We need the tub that carries everything in a pool robot. Origin: middle of the front axle; x across, y back, z up, mm. The pool floor is at z −88.
- Wheels at y 0 and 206. Their bushes taper inside from 27.9 (|x| 160) to 26.9 (|x| 208.5). From |x| 160 to 164 each bush has six even slots, 1.9 wide at |x| 164, for ribs that keep it from turning; one slot points forward and 34.4° down. A 5.5 thread-forming screw in the axle's end holds each wheel. Gear rings, 156 over the teeth, turn at |x| 173–181 and need shielding; flanges of 165 turn from |x| 181.
- Brush, 113 across: axis y −46.4, z −31.8. Its bushes are 22 across, with flanges at |x| 182 and, behind each flange, a key 4 wide and 2.6 long on the side toward the stern.
- Dry box: six feet at z −67, at (±112, 40), (±112, 128), (±72, 72). Its two 26.7 drive noses, y 103, z 0, come down from above.
- Openings: intake 160 × 28 at y 185; charging 82 × 26 at y 53.
- Upper shell (the band, which carries the hood): screw seats at (±159, 130, 93.5), (±159, 172, 89.5), (±56, −38, 44.5).
- Also inside: four rollers with 4 mm axles at z −66.5, at (±105, 62) and (±105, 108); ballast on the floor, with M4 screws at (±75, 96); a basket 252 wide, from y 162 to 256, its underside at z −63.2; two floats over the brush, on pegs at (±85, −18) and (±121, −18).

Worst load is 100 N on one wheel, at |x| 202. It works flooded, in chlorinated or salt water, and must drain at the stern. 20,000 a year.

One moulding holds both axles, the brush and the box feet in line, so I make it in ABS by injection moulding, with the core inside and a slide on each side.

The floor is 3 mm thick, at z −70, and leaves 18 mm over the pool floor, or 13 under the intake's collar. It arches over the brush at 61 mm radius, 4.5 clear of the fins.

Each wheel gets a hollow stub, 28 across at its root with a 3.4 mm wall. 100 N at 50 mm gives 5,000 / 1,447 = 3.5 MPa there, without counting the core post and ribs inside. Six ribs tie each stub to a drum of 82 mm radius. Except near the drive noses, the drum shields the gear teeth with about 1.5 mm of room, and it stops 2 mm short of the turning flange.

Slots 27 mm wide, open at the top, let the drive noses drop in. Fourteen slots in the curved stern drain the tub, with peg holes for flaps that close them. The slots begin about 5 mm above the floor's inner face, so up to that depth of water stays while the robot stands level; the last of it leaves with the nose tipped up about 32°.

The part in CadQuery (millimetres):

```python
"""Chassis."""

import math
import cadquery as cq

WALL, DRAFT = 2.5, 0.75
BOSS, PILOT, CLEAR = 7, 2.8, 3.9  # for 3.5 thread-forming screws
TYRE_R = 88
WHEELBASE = 206
PINION_Y = WHEELBASE / 2
BRUSH_MODULE, INNER_TEETH, BRUSH_TEETH = 1.5, 92, 17
FIN_R, FIN_BITE, BRUSH_ARM = 56.5, 0.3, BRUSH_MODULE * (INNER_TEETH - BRUSH_TEETH) / 2  # the fins only just sweep the floor, so that the tyres carry the robot
BRUSH_ANGLE = 180 + math.degrees(math.asin((TYRE_R - FIN_R + FIN_BITE) / BRUSH_ARM))
BRUSH_Y, BRUSH_Z = BRUSH_ARM * math.cos(math.radians(BRUSH_ANGLE)), BRUSH_ARM * math.sin(math.radians(BRUSH_ANGLE))
HUB_X = 166
STUB_R = 14
STUB_END = 208.5
BUSH_KEY = (4, 2.6)
SPOKES = 6
SPOKE_T = 1.6
BUSH_END = 182
SIDE_X, FLOOR_Z, FLOOR_T, DRUM_R, DRUM_X = 152, -70, 3, 82, 179
ARCH_R, STERN_R, FRONT_Y, SLOT = 61, 76, -48, 27
INTAKE_X, INTAKE_Y = 80, (171, 199)
VENT_X, VENT_Y, VENT_PEG_Y = [24 + 14 * k for k in range(7)], (244, 262), 267
ROLLERS = [(x, y) for x in (-105, 105) for y in (62, 108)]
ROLLER_Z = -66.5
FEET = [(x, y) for x in (-112, 112) for y in (40, 128)] + [(x, 72) for x in (-72, 72)]
BALLAST_Y = 96
BALLAST_HOLE_X = 75
FLOAT_X, FLOAT_Y, FLOAT_Z, FLOAT_PEG = 103, -18, 38, 18  # the band's ledge keeps these on their pegs
BAND_SCREWS = [(159, 130, 96), (159, 172, 92), (56, -38, 47)]  # x, y and height of the head's seat
SHEER = [(-110, 80), (-52, 80, 50), (4, 99, 180), (120, 107, 500), (238, 89, 150), (310, 54)]  # y, z and corner radius of the joint between hood and band
STUD_Y = 53
WINDOW = (41, 13)  # half sizes of the floor's opening for the tray's contact block
BASKET_X = 126
BASKET_Y = (162, 256)
BASKET_Z = -61


def both(*solids):
    """The solids and their mirror images on the other side."""
    return [*solids, *(s.mirror("YZ") for s in solids)]


def pairs(places):
    return [(side * x, *rest) for x, *rest in places for side in (1, -1)]


def slope(height, angle=DRAFT):
    return abs(height) * math.tan(math.radians(angle))


def polar(r, angle):
    return r * math.cos(math.radians(angle)), r * math.sin(math.radians(angle))


def axle(y, z, angle=0):
    """The place of a piece that turns about x: its z points outward."""
    return cq.Location(cq.Plane((0, y, z), (0, *polar(1, angle)), (1, 0, 0)))


def turned(profile):
    """A half section (radius, z), revolved about z."""
    return cq.Workplane("XZ").polyline(profile).close().revolve(360, (0, 0, 0), (0, 1, 0)).val()


def block(x0, x1, y0, y1, z0, z1):
    corner = (min(x0, x1), min(y0, y1), min(z0, z1))
    return cq.Workplane("XY", origin=corner).box(abs(x1 - x0), abs(y1 - y0), abs(z1 - z0), centered=False).val()


def pin(d, z0, z1, x=0, y=0):
    return cq.Workplane("XY", origin=(x, y, min(z0, z1))).circle(d / 2).extrude(abs(z1 - z0)).val()


def post(d, root, tip, x=0, y=0, draft=DRAFT):
    """A drafted round post, d across at its tip."""
    return cq.Solid.makeCone(d / 2 + slope(tip - root, draft), d / 2, abs(tip - root), cq.Vector(x, y, root), cq.Vector(0, 0, tip - root))


def pilot(mouth, floor, x=0, y=0, d=PILOT):
    """The cored hole for a thread-forming screw, d across at its mouth."""
    return post(d - 2 * slope(floor - mouth, 0.55), mouth, floor, x, y, 0.55)


def pad(x0, x1, y0, y1, root, tip, r=0, draft=DRAFT):
    """A drafted block with round corners, of these sizes at its root."""
    outline = cq.Sketch().rect(abs(x1 - x0), abs(y1 - y0))
    if r:
        outline = outline.vertices().fillet(r)
    plane = cq.Plane(((x0 + x1) / 2, (y0 + y1) / 2, root), (1, 0, 0), (0, 0, tip - root))
    return cq.Workplane(plane).placeSketch(outline).extrude(abs(tip - root), taper=draft).val()


def rib(x0, y0, x1, y1, root, tip, t=1.5):
    """A drafted rib between two points, t thick at its tip."""
    plane = cq.Plane(((x0 + x1) / 2, (y0 + y1) / 2, root), (x1 - x0, y1 - y0, 0), (0, 0, tip - root))
    return cq.Workplane(plane).rect(math.hypot(x1 - x0, y1 - y0), t + 2 * slope(tip - root)).extrude(abs(tip - root), taper=DRAFT).val()


def across(points, x0=-300, x1=300):
    """A side view (y, z), extruded along x."""
    return cq.Workplane("YZ", origin=(x0, 0, 0)).polyline(points).close().extrude(x1 - x0).val()


def side_view(corners, grow=0.0, x0=-300, x1=300):
    """An anticlockwise side view through corners (y, z, radius), offset outward by grow and extruded along x."""
    spots, turns = [cq.Vector(c[0], c[1]) for c in corners], []
    for k, corner in enumerate(corners):
        a, b = (spots[k] - spots[k - 1]).normalized(), (spots[(k + 1) % len(spots)] - spots[k]).normalized()
        angle = math.atan2(a.cross(b).z, a.dot(b))
        out = cq.Vector((a + b).y, -(a + b).x).normalized()
        at = spots[k] + out * (grow / math.cos(angle / 2))
        r = max(corner[2] + math.copysign(1, angle) * grow, 0) if len(corner) > 2 else 0
        reach = r * abs(math.tan(angle / 2))
        turns.append((at - a * reach, at - out * math.copysign(r / math.cos(angle / 2) - r, angle), at + b * reach))
    view = cq.Workplane("YZ", origin=(x0, 0, 0)).moveTo(turns[-1][2].x, turns[-1][2].y)
    for start, middle, end in turns:
        view = view.lineTo(start.x, start.y)
        if (end - start).Length > 1e-6:
            view = view.threePointArc((middle.x, middle.y), (end.x, end.y))
    return view.close().extrude(x1 - x0).val()


def under_sheer(lift=0.0):
    return side_view([(SHEER[0][0], -130), (SHEER[-1][0], -130), *SHEER[::-1]], lift)


def bush_key(r0, r1, z, way, play=0.0):
    return block(r0, r1, -BUSH_KEY[0] / 2 - play, BUSH_KEY[0] / 2 + play, z - way * 0.5, z + way * (BUSH_KEY[1] + 2 * play))


def stub_r(x):
    return STUB_R - slope(x - SIDE_X, 0.6)


def spoke(r0, r1, angle):
    return rib(*polar(r0, angle), *polar(r1, angle), SIDE_X - 1, HUB_X - 2, SPOKE_T)


def tub_view(inset):
    """The tub from the side: over the brush, along the floor and up round the stern."""
    r, stern, floor, front = ARCH_R + inset, STERN_R - inset, FLOOR_Z + inset, FRONT_Y + inset

    def about(y, z, radius, angle):
        return y + polar(radius, angle)[0], z + polar(radius, angle)[1]

    over = [about(BRUSH_Y, BRUSH_Z, r, a) for a in (math.degrees(math.acos((front - BRUSH_Y) / r)), 45, 2)]
    aft = [about(WHEELBASE, 0, stern, a) for a in (math.degrees(math.asin(floor / stern)), -30, 0)]
    return (
        cq.Workplane("YZ", origin=(-SIDE_X, 0, 0))
        .moveTo(*over[0])
        .threePointArc(over[1], over[2])
        .lineTo(over[2][0] + 1.3, floor)
        .lineTo(*aft[0])
        .threePointArc(aft[1], aft[2])
        .lineTo(300, 0)
        .lineTo(300, 120)
        .lineTo(front - 1.6, 120)
        .close()
        .extrude(2 * SIDE_X)
        .val()
    )


def between_walls(half, z0, z1):
    """The room between the side walls, half wide at z0 and narrowing toward z1."""
    return pad(-half, half, -200, 400, z0, z1, 0, 0.55)


BRUSH_AXLE = axle(BRUSH_Y, BRUSH_Z)
INTAKE = (-INTAKE_X, INTAKE_X, *INTAKE_Y)
BASKET_SEAT = BASKET_Z - 2.2
SPRUE_HOLE = (8, BALLAST_Y)  # drilled where the sprue stood, and covered by the ballast


def wheel_side(y):
    """Drum, ribs and stub axle for one wheel."""
    x0 = SIDE_X - 1
    drum = turned([(DRUM_R - 2.8, x0), (DRUM_R, x0), (DRUM_R, SIDE_X), (DRUM_R - 0.3, DRUM_X), (DRUM_R - 2.4, DRUM_X)])
    stub = turned([(10.6, x0), (stub_r(x0), x0), (stub_r(STUB_END - 1), STUB_END - 1), (stub_r(STUB_END) - 0.6, STUB_END), (11.2, STUB_END)])
    core = post(9.6, x0, STUB_END, draft=0.55)
    spokes = [spoke(12, DRUM_R - 1.5, BRUSH_ANGLE + k * 360 / SPOKES) for k in range(SPOKES)]
    webs = [rib(*polar(3.5, a), *polar(12.5, a), x0, STUB_END - 2, 1) for a in (0, 120, 240)]
    side = drum.fuse(stub, core, *spokes, *webs).clean().cut(pilot(STUB_END, SIDE_X, d=4.4))
    return side.moved(axle(y, 0))


floor = FLOOR_Z + FLOOR_T
discs = [pin(2 * DRUM_R, -SIDE_X, SIDE_X).moved(axle(y, 0, 270)) for y in (0, WHEELBASE)]
flank = across([(FRONT_Y, FLOOR_Z - 1), (238, FLOOR_Z - 1), (258.9, 60), (240.4, 120), (FRONT_Y + 0.6, 120), (FRONT_Y - 0.7, 64), (FRONT_Y, 40)]).intersect(under_sheer(-WALL - 0.15))
tub = cq.Workplane(obj=flank.fuse(*discs).intersect(tub_view(0)))

cheeks = [disc.cut(between_walls(SIDE_X - 2.3, -DRUM_R - 1, 90), block(-200, 200, PINION_Y, 300, 0, 90)) for disc in discs]
stern = WHEELBASE + STERN_R
shelf = (
    cq.Workplane("XY")
    .polyline([(137, stern - 1), (SIDE_X - 2, stern - 1), (SIDE_X - 2, stern + 5.8), (146, stern + 5.8)])
    .close()
    .extrude(WALL, taper=DRAFT)
    .mirror("XY")
    .val()
)
tub = tub.union(cq.Workplane().add([*cheeks, *both(shelf)]))  # shelves close the corners under the band
tub = tub.cut(cq.Workplane(obj=tub_view(FLOOR_T).intersect(between_walls(SIDE_X - 2.2, 105, FLOOR_Z))))

sides = [wheel_side(y).cut(post(62, DRUM_X + 1, SIDE_X - 2).moved(axle(PINION_Y, 0))) for y in (0, WHEELBASE)]
lugs = [
    pad(-3.8, 3.8, -7, 8, SIDE_X - 1, x + 3.7, 1)
    .cut(block(-9, 9, 7, 9, 0, 200))
    .moved(axle(y, z - WALL - 7))
    .cut(pad(SIDE_X + 0.2, x - 3.2, y - 1.9, y + 1.9, z - WALL, z - WALL - 11.5))
    for x, y, z in BAND_SCREWS[:2]
]
tub = tub.union(cq.Workplane().add(both(*sides, post(27.6, SIDE_X - 1, BUSH_END).moved(BRUSH_AXLE), *lugs)))

inside = [pad(-INTAKE_X - 2.2, INTAKE_X + 2.2, INTAKE_Y[0] - 2.2, INTAKE_Y[1] + 2.2, FLOOR_Z + 1, z, 6) for z in (BASKET_SEAT, FLOOR_Z - 5)]
x, y, z = BAND_SCREWS[2]
on_arch = [post(BOSS, BRUSH_Z + ARCH_R - 1, z - WALL, x, y), rib(FLOAT_X - 26, FLOAT_Y, FLOAT_X + 26, FLOAT_Y, 15, FLOAT_Z)]
on_arch += [post(3.6, 15, FLOAT_Z + 20, FLOAT_X + dx, FLOAT_Y) for dx in (-FLOAT_PEG, FLOAT_PEG)]
guides = [rib(BASKET_X + 0.4, y, SIDE_X - 0.5, y, floor - 1, 20, 1.1) for y in (180, 220)]
guides += [rib(95, BASKET_Y[1] + 0.3, 95, 277, -62, -28), rib(110, 178, 110, 222, floor - 1, BASKET_SEAT), rib(92, 155, 92, BASKET_Y[0] - 0.5, floor - 1, BASKET_Z + 8)]
tub = tub.union(cq.Workplane().add(inside + both(*[s.intersect(tub_view(1)) for s in on_arch + guides])))

bush_bore = turned([(0, 140), (10.8, 140), (11.2, BUSH_END - 6), (11.2, BUSH_END - 0.5), (11.7, BUSH_END), (0, BUSH_END)])
pinion_slot = side_view(
    [
        (PINION_Y - SLOT / 2, -SLOT / 2, SLOT / 2 - 0.3),
        (PINION_Y + SLOT / 2, -SLOT / 2, SLOT / 2 - 0.3),
        (PINION_Y + SLOT / 2 + 1.3, 110),
        (PINION_Y - SLOT / 2 - 1.3, 110),
    ],
    0,
    140,
    SIDE_X,
)
tub = tub.cut(cq.Workplane().add(both(bush_bore.moved(BRUSH_AXLE), bush_key(10, 15, BUSH_END, -1, 0.1).moved(BRUSH_AXLE), pinion_slot)))

holes = [pilot(z - WALL, z - WALL - 12, x, y) for x, y, z in pairs(BAND_SCREWS)]
holes += [pad(*INTAKE, z, FLOOR_Z + 1.5, 4) for z in (BASKET_SEAT + 1, FLOOR_Z - 6)]
holes += [pad(-WINDOW[0], WINDOW[0], STUD_Y - WINDOW[1], STUD_Y + WINDOW[1], floor + 1, FLOOR_Z - 1, 4)]
holes += [pin(CLEAR, FLOOR_Z - 1, floor + 1, x, y) for x, y in FEET] + both(pin(4.5, FLOOR_Z - 1, floor + 1, BALLAST_HOLE_X, BALLAST_Y))
for x, y in ROLLERS:
    holes += [pad(x - 4.3, x + 4.3, y - 9, y + 9, floor + 1, FLOOR_Z - 1), pin(4.3, x - 11.3, x + 11.3).moved(axle(y, ROLLER_Z))]
holes += both(*[pad(x - 4.5, x + 4.5, *VENT_Y, -70, -40, 2, 0) for x in VENT_X], *[pin(3, -50, -30, x, VENT_PEG_Y) for x in VENT_X[::3]])
holes += [pin(SPRUE_HOLE[0], FLOOR_Z - 1, floor + 1, 0, SPRUE_HOLE[1])]
tub = tub.cut(cq.Workplane().add(holes))

result = tub
```
